Each flank of a folding quadcopter has one beam with a motor at each end, and this piece is its upper half; in mm from the point on the ground midway between its rotors, x outboard, the 6 x 15 motors stand at y ±27.5 with their top faces at z 25.5 and need cooling. It turns 85° down on a fixed 1.5 steel pin along y at x -11, z 17.5, between body cheeks 7.6 apart, and is stopped when open by a bar with its underside at z 16.9, from x -9.25 to -7.75, relieved within 2.8 of the middle so that it bears near the cheeks; sprung noses of 0.35 radius bear on it from inboard at pin height, 1.3 to 2.7 either side of the middle, and must hold it open or folded. A cover closes it at z 16.2 with 1.4 screws at y ±18.5, eight thin leads pass inboard below the pin, a player may push up with 10 N at y 30.5 under a motor, and 400,000 are made a year.

This piece takes hard knocks in a crash, and it turns on steel, so it is nylon, with 0.7 walls. It is the same at both ends, so one mould makes left and right.

The hinge carries the load. Pushed at one end, the bar takes 10 x 11 / 2.5 = 44 N, and the lug away from the push bears about 49 N on the pin. Its arm is 2.4 wide and 3.6 deep: 49 x 3.5 / 5.2 = 33 MPa. Webs carry both arms on into the beam. The 2.6 gap between them passes the leads.

Each lug has a cam that rises steeply from the open position to a lobe of 2.5 radius, then falls slowly, so the sprung noses hold it at both ends.

Three ribs per pod, 5.9 across, grip the 6.0 motor, and a 0.8 lid stops it. Two slots, 2.2 wide, cool it and run out at the top, so they need no slides.

The part in FreeCAD (millimetres):

```python
"""Side beam."""

import FreeCAD as App
import Part
from FreeCAD import Vector
import math

SIDES = (1, -1)
PLAY = 0.1  # between mouldings, on each side
ROTOR = 27.5  # each rotor from the aircraft's middle, along x and along y; HINGE_X counts from there too
HINGE_X, HINGE_Z = 16.5, 17.5
FOLD = 85  # there the left and right feet almost meet
SCREW_L = 5
PILOT = 1.15
ARM_BOSS = 2.8
LUG_BORE = 1.6
LEAD_IN = 0.3
HAUNCH_HALF = 5.3
HAUNCH_AT = 5.4
PAWL_R = 0.35
LUG_R, LUG_IN, CAM_R, LOBE_R, STEEP_RAMP = 1.65, 1.3, 2.15, 2.5, 55  # the cam rises at 55 degrees to one crest, and falls all the way to the folded stop
STOP_Z = 16.9
ARM_WALL = 0.7  # nylon
ARM_SEAM, PIN_X = 16.2, HINGE_X - ROTOR
BEAM_ROWS = (  # y, half width, underside, top
    (0, 3.85, 13.0, 19.9), (9, 3.8, 12.9, 19.7), (16, 3.85, 12.4, 19.3), (20.5, 4.25, 11.6, 19.3), (24.5, 5.0, 10.7, 19.7), (ROTOR, 5.25, 10.5, 20.1),
    (30, 4.7, 10.8, 21.0), (32, 3.5, 11.3, 22.0), (33.5, 2.0, 11.9, 22.5), (34.6, 0.4, 12.6, 22.5))
PROW_TOP = 18.0
POD_R, POD_TOP, POD_LID, POD_OPENING = 4.5, 26.3, 0.8, 4.4
FAIRING_ROWS = ((ARM_SEAM, 13.0, 0.7), (19, 11.5, 0.7), (20.6, 8.2, 0.8), (22.4, 5.3, 1.3), (24.3, 2.6, 2.6), (POD_TOP, 0.4, 4.2))  # z, then offset and radius of the pod's tail
SLOT_ANGLE, SLOT_W, SLOT_BOTTOM, SLOT_ROOT = 52, 2.2, 21.2, 3.3
PLAQUE, PLAQUE_RISE = ((0.6, 9.0), (3.0, 12.5)), 0.3
TONGUE_HALF, TONGUE_BOTTOM, TONGUE_TOP, TONGUE_ROOF = 3.7, 13.3, 19.1, 3.5
KEEL_START, KEEL_END = 2.4, 8.0  # from the pin: the lugs' arms reach down to the tongue's underside, and run on inside its cover
TONGUE_POCKETS = ((5.5, 6.9, -1.3, 1.3), (6.1, 7.1, 2.9, 4.5), (6.1, 7.1, -4.5, -2.9))  # from the pin, and along it
BULKHEAD_Z, BULKHEAD_T = 17.0, 0.9  # across the beam at each keel, over the leads
ARM_SCREW_Y, ARM_SCREW_SEAT, SPIGOT_Z = 18.5, 13.8, 15.4
MOTOR_D = 6
MOTOR_Z = POD_TOP - POD_LID
MOTOR_GRIP, RIB_W, RIB_ANGLES = 0.1, 0.8, (0, 118, -118)
HUB_TOP = 32.0


def lean(height, degrees):
    return abs(height) * math.tan(math.radians(degrees))


def block(x, y, z):
    """A box between two values on each axis."""
    return Part.makeBox(*(abs(b - a) for a, b in (x, y, z)), Vector(min(x), min(y), min(z)))


def post(x, y, z0, z1, d, draft):
    """A round boss or cored hole, d across at z0, that narrows toward z1."""
    base, way = Vector(x, y, z0), Vector(0, 0, z1 - z0)
    if draft:
        return Part.makeCone(d / 2, d / 2 - lean(z1 - z0, draft), abs(z1 - z0), base, way)
    return Part.makeCylinder(d / 2, abs(z1 - z0), base, way)


def rod(x, z, y0, y1, d):
    """A cylinder along y."""
    return Part.makeCylinder(d / 2, abs(y1 - y0), Vector(x, y0, z), Vector(0, y1 - y0, 0))


def polygon(points):
    """A flat face with these corners."""
    return Part.Face(Part.makePolygon([*points, points[0]]))


def prism_x(points, x0, x1):
    """A polygon of (y, z), drawn out along x."""
    return polygon([Vector(x0, y, z) for y, z in points]).extrude(Vector(x1 - x0, 0, 0))


def turned(vector, angle):
    """A vector turned about z."""
    return App.Rotation(Vector(0, 0, 1), angle).multVec(vector)


def spline(points, start, end):
    """A smooth cubic through the points at parameters 0, 1, 2 and so on, with these derivatives at its ends."""
    last = len(points) - 1
    poles = [points[0], points[0] + start * (1 / 3), *points[1:-1], points[-1] - end * (1 / 3), points[-1]]
    for _ in range(50):  # each sweep brings the inner poles several times closer
        for i in range(1, last):
            a = 1 / 4 if i == 1 else 1 / 6
            b = 1 / 4 if i == last - 1 else 1 / 6
            poles[i + 1] = (points[i] - poles[i] * a - poles[i + 2] * b) * (1 / (1 - a - b))
    curve = Part.BSplineCurve()
    curve.buildFromPolesMultsKnots(poles, [4] + [1] * (last - 1) + [4], [float(i) for i in range(last + 1)], False, 3)
    return curve.toShape()


def between(rows, count):
    """So many rows at even steps along the first column, on curves through the given rows that never overshoot them."""
    steps = [b[0] - a[0] for a, b in zip(rows, rows[1:])]
    rates = [[(v - u) / h for u, v in zip(a, b)] for a, b, h in zip(rows, rows[1:], steps)]
    slopes = [rates[0], *([2 * p * q / (p + q) if p * q > 0 else 0 for p, q in zip(a, b)] for a, b in zip(rates, rates[1:])), rates[-1]]
    out = []
    for i in range(count):
        s, k = i * sum(steps) / (count - 1), 0
        while k < len(steps) - 1 and s > steps[k]:
            s, k = s - steps[k], k + 1
        t, h = s / steps[k], steps[k]
        out.append([(1 + 2 * t) * (1 - t) ** 2 * a + t * (1 - t) ** 2 * h * p + t * t * (3 - 2 * t) * b + t * t * (t - 1) * h * q
                    for a, b, p, q in zip(rows[k], rows[k + 1], slopes[k], slopes[k + 1])])
    return out


def hull(wall=0.0):
    """The boat-shaped beam above its seam; with a wall, the room inside, which reaches past the seam."""
    rows = between([(-y, *r) for y, *r in BEAM_ROWS[:0:-1]] + list(BEAM_ROWS), 41)
    power, sections = 2.2, []
    for k, (y, half, low, high) in enumerate(rows):
        a, b = rows[max(k - 1, 0)], rows[min(k + 1, len(rows) - 1)]
        half -= wall * math.hypot(1, (b[1] - a[1]) / (b[0] - a[0]))
        if wall and half < 1:
            continue
        rise = high - wall - ARM_SEAM
        turns = [math.radians(t) for t in (0, 10, 28, 48, 70, 90, 110, 132, 152, 170, 180)]
        heights = [abs(math.sin(t)) ** (2 / power) if 0 < t < 3.1 else 0 for t in turns]
        arch = [Vector((half - lean(rise * h, 1.5)) * math.copysign(abs(math.cos(t)) ** (2 / power), math.cos(t)), y, ARM_SEAM + rise * h) for t, h in zip(turns, heights)]
        ways = [Vector(-lean(rise, 2), 0, way * rise) * 0.19 for way in (1, -1)]
        past = [p - Vector(0, 0, 0.5) for p in (arch[-1], arch[0])] if wall else []
        sections.append(Part.Wire([spline(arch, *ways), *Part.makePolygon([arch[-1], *past, arch[0]]).Edges]))
    loft = Part.makeLoft(sections, True, False, False, 8)
    if wall:
        return loft
    # the loft's underside is a flat spline surface: a true plane joins cleanly with the other faces on the seam
    underside = next(f for f in loft.Faces if f.CenterOfMass.z < ARM_SEAM + 0.01)
    seam = Part.makeFace([underside.OuterWire], "Part::FaceMakerBullseye").Faces[0]
    if seam.normalAt(0, 0).z > 0:
        seam.reverse()
    return Part.Solid(Part.Shell([f for f in loft.Faces if not f.isSame(underside)] + [seam]))


def fairing(end, wall=0.0):
    """The pod's sleeve, round at its top, drawn out below into a tail that runs down into the beam; with a wall, the room inside."""
    sections = []
    for z, offset, tail in between(FAIRING_ROWS, 9):
        z -= 0.75 * wall
        r = POD_R - wall + lean(POD_TOP - z, 0.6)
        tail, offset = max(tail - wall, 0.4), offset - max(0.4 + wall - tail, 0)
        sine = (r - tail) / offset
        cosine = math.sqrt(1 - sine * sine)
        at = lambda x, y: Vector(x, end * (ROTOR - y), z)
        a, b = (r * cosine, r * sine), (tail * cosine, offset + tail * sine)
        outline = [Part.Arc(at(-a[0], a[1]), at(0, -r), at(*a)), Part.LineSegment(at(*a), at(*b)),
                   Part.Arc(at(*b), at(0, offset + tail), at(-b[0], b[1])), Part.LineSegment(at(-b[0], b[1]), at(-a[0], a[1]))]
        sections.append(Part.Wire([c.toShape() for c in outline]))
    sleeve = Part.makeLoft(sections, True, False, False, 8)
    return sleeve if wall else sleeve.makeFillet(0.3, [e for e in sleeve.Edges if e.CenterOfMass.z > POD_TOP - 0.01])


def pod_place(end, angle=0):
    """At a rotor, with +y pointing so far round from the beam's end."""
    return App.Placement(Vector(0, end * ROTOR, 0), App.Rotation(Vector(0, 0, 1), angle + 90 - 90 * end)).toMatrix()


def pod_slot(end, angle):
    """One of the two cooling slots, open to the pod's top."""
    half, top = SLOT_W / 2, POD_TOP + 1
    left, right = (Vector(x, SLOT_ROOT, SLOT_BOTTOM + half) for x in (-half, half))
    round_end = Part.Arc(left, Vector(0, SLOT_ROOT, SLOT_BOTTOM), right).toShape()
    sides = Part.makePolygon([right, Vector(half, SLOT_ROOT, top), Vector(-half, SLOT_ROOT, top), left])
    slot = Part.Face(Part.Wire([round_end, *sides.Edges])).extrude(Vector(0, 2, 0))
    return slot.transformed(pod_place(end, angle))


def lobe_tip():
    """From the pin, inboard and down: where the steep ramp touches the resting pawl, and where it ends on the lobe."""
    along = turned(Vector(0, 1, 0), -STEEP_RAMP)
    touch = Vector(CAM_R + PAWL_R, 0, 0) + turned(along, 90) * PAWL_R
    ahead = touch.dot(along)
    return touch, touch + along * (math.sqrt(ahead ** 2 + LOBE_R ** 2 - touch.Length ** 2) - ahead)


def lug_face():
    """A hinge lug about its pin. The cam's steep side holds the beam open; its slow side holds it folded, and can't jam the overhung pawl."""
    touch, tip = lobe_tip()
    crest = math.degrees(math.atan2(tip.y, tip.x))
    along = (tip - touch) * (1 / (tip - touch).Length)
    ahead = touch.dot(along)
    root = touch + along * (math.sqrt(ahead ** 2 + LUG_R ** 2 - touch.Length ** 2) - ahead)  # the steep ramp starts on the lug's round
    slow = lambda angle: turned(Vector(-CAM_R - (LOBE_R - CAM_R) * (FOLD - angle) / (FOLD - crest), 0, 0), angle)
    seam, stop, bottom, top = (z - HINGE_Z for z in (ARM_SEAM, STOP_Z, TONGUE_BOTTOM, TONGUE_TOP))
    arm = [(KEEL_START, bottom), (TONGUE_ROOF - PLAY, bottom), (TONGUE_ROOF - PLAY, seam), (HAUNCH_AT, seam), (HAUNCH_AT, top),  # the arm passes under the stop and rises into the tongue
           (TONGUE_ROOF, top), (TONGUE_ROOF, stop + 0.2), (TONGUE_ROOF - 0.2, stop), (LUG_R, stop), (LUG_R, 0)]
    return Part.Face(Part.Wire([
        Part.Arc(Vector(LUG_R, 0, 0), Vector(0, LUG_R, 0), root * -1).toShape(),
        Part.LineSegment(root * -1, tip * -1).toShape(),
        Part.Arc(tip * -1, slow((crest + FOLD) / 2), slow(FOLD + 10)).toShape(),
        *Part.makePolygon([slow(FOLD + 10), *(Vector(x, y, 0) for x, y in arm)]).Edges]))


def keel_face():
    """About the pin: the web that carries a lug's arm on into the beam, inside the tongue's walls."""
    seam, bottom, top = (z - HINGE_Z for z in (ARM_SEAM, TONGUE_BOTTOM, TONGUE_TOP - ARM_WALL / 2))
    return polygon([Vector(x, y, 0) for x, y in (
        (TONGUE_ROOF - PLAY, bottom), (HAUNCH_AT - 1.2, bottom), (KEEL_END, seam), (KEEL_END + 1.0, top), (HAUNCH_AT, top), (TONGUE_ROOF - PLAY, seam))])


def beam_room():
    """The room in the side beam."""
    room = hull(ARM_WALL).cut([block((-6, 6), (e * ROTOR, e * (ROTOR + 9)), (PROW_TOP - ARM_WALL, POD_TOP)) for e in SIDES])
    lid = block((-9, 9), (-2 * ROTOR, 2 * ROTOR), (POD_TOP - POD_LID, HUB_TOP))
    # the tongue is cored between its keels, and the haunch beside them
    pockets = [block((PIN_X + a, PIN_X + b), (c, d), (ARM_SEAM - 0.5, TONGUE_TOP - ARM_WALL - 0.2)) for a, b, c, d in TONGUE_POCKETS]
    return room.fuse([fairing(e, ARM_WALL).cut(lid) for e in SIDES] + pockets)


def lug_hole(end):
    """Through one lug, with a lead-in at its outer face."""
    mouth = Part.makeCone(LUG_BORE / 2, LUG_BORE / 2 + LEAD_IN, LEAD_IN, Vector(PIN_X, end * (TONGUE_HALF - LEAD_IN), HINGE_Z), Vector(0, end, 0))
    return rod(PIN_X, HINGE_Z, end * LUG_IN, end * TONGUE_HALF, LUG_BORE).fuse(mouth)


(near_x, near_y), (far_x, far_y), grip = *PLAQUE, (MOTOR_D - MOTOR_GRIP) / 2
room = beam_room()
for e in SIDES:
    room = room.cut(post(0, e * ARM_SCREW_Y, SPIGOT_Z + LEAD_IN, POD_TOP, ARM_BOSS, 0))
    room = room.cut(block((-5, 5), (e * (TONGUE_HALF - ARM_WALL - PLAY - BULKHEAD_T), e * (TONGUE_HALF - ARM_WALL - PLAY)), (BULKHEAD_Z, POD_TOP)))
    crush = prism_x([(POD_R, PROW_TOP - 0.6), (grip + 0.5, PROW_TOP - 0.6), (grip, PROW_TOP + 0.4), (grip, POD_TOP), (POD_R, POD_TOP)], -RIB_W / 2, RIB_W / 2)
    room = room.cut([crush.transformed(pod_place(e, a)) for a in RIB_ANGLES])  # ribs that grip the motor

beam = hull()
plaque = polygon([Vector(x, y, ARM_SEAM + 1) for x, y in ((near_x, -near_y), (far_x, -far_y), (far_x, far_y), (near_x, near_y))]).extrude(Vector(0, 0, 5))
beam = beam.fuse(beam.translated(Vector(0, 0, PLAQUE_RISE)).common(plaque))
for e in SIDES:
    beam = beam.cut(block((-6, 6), (e * ROTOR, e * (ROTOR + 9)), (PROW_TOP, POD_TOP)))
    beam = beam.fuse(fairing(e))
beam = beam.fuse(block((PIN_X + TONGUE_ROOF, -2), (-TONGUE_HALF, TONGUE_HALF), (ARM_SEAM, TONGUE_TOP)))
beam = beam.fuse(block((PIN_X + HAUNCH_AT, -1), (-HAUNCH_HALF, HAUNCH_HALF), (ARM_SEAM, TONGUE_TOP)))
beam = beam.cut(room)
for e in SIDES:
    at_pin = App.Placement(Vector(PIN_X, e * LUG_IN, HINGE_Z), App.Rotation(Vector(1, 0, 0), 90)).toMatrix()
    for outline, outer in ((lug_face(), TONGUE_HALF), (keel_face(), TONGUE_HALF - ARM_WALL - PLAY)):
        beam = beam.fuse(outline.transformed(at_pin).extrude(Vector(0, e * (outer - LUG_IN), 0)))
    beam = beam.cut(lug_hole(e))
    beam = beam.cut(prism_x([(e * (TONGUE_HALF - LEAD_IN), TONGUE_TOP + 0.1), (e * TONGUE_HALF, TONGUE_TOP + 0.1), (e * TONGUE_HALF, TONGUE_TOP - 0.5)], PIN_X - LUG_R, PIN_X + LUG_R))  # leads the lug in between the cheeks
    beam = beam.fuse([post(0, e * ARM_SCREW_Y, SPIGOT_Z + LEAD_IN, ARM_SEAM + 1, ARM_BOSS, 0), post(0, e * ARM_SCREW_Y, SPIGOT_Z + LEAD_IN, SPIGOT_Z, ARM_BOSS, 35)])
    beam = beam.cut(post(0, e * ARM_SCREW_Y, SPIGOT_Z, ARM_SCREW_SEAT + SCREW_L + 0.5, PILOT, 0))
    beam = beam.cut(post(0, e * ROTOR, MOTOR_Z - 0.1, POD_TOP, POD_OPENING, 0))
    beam = beam.cut([pod_slot(e, s * SLOT_ANGLE) for s in SIDES])

result = beam.removeSplitter()
Part.show(result)
```
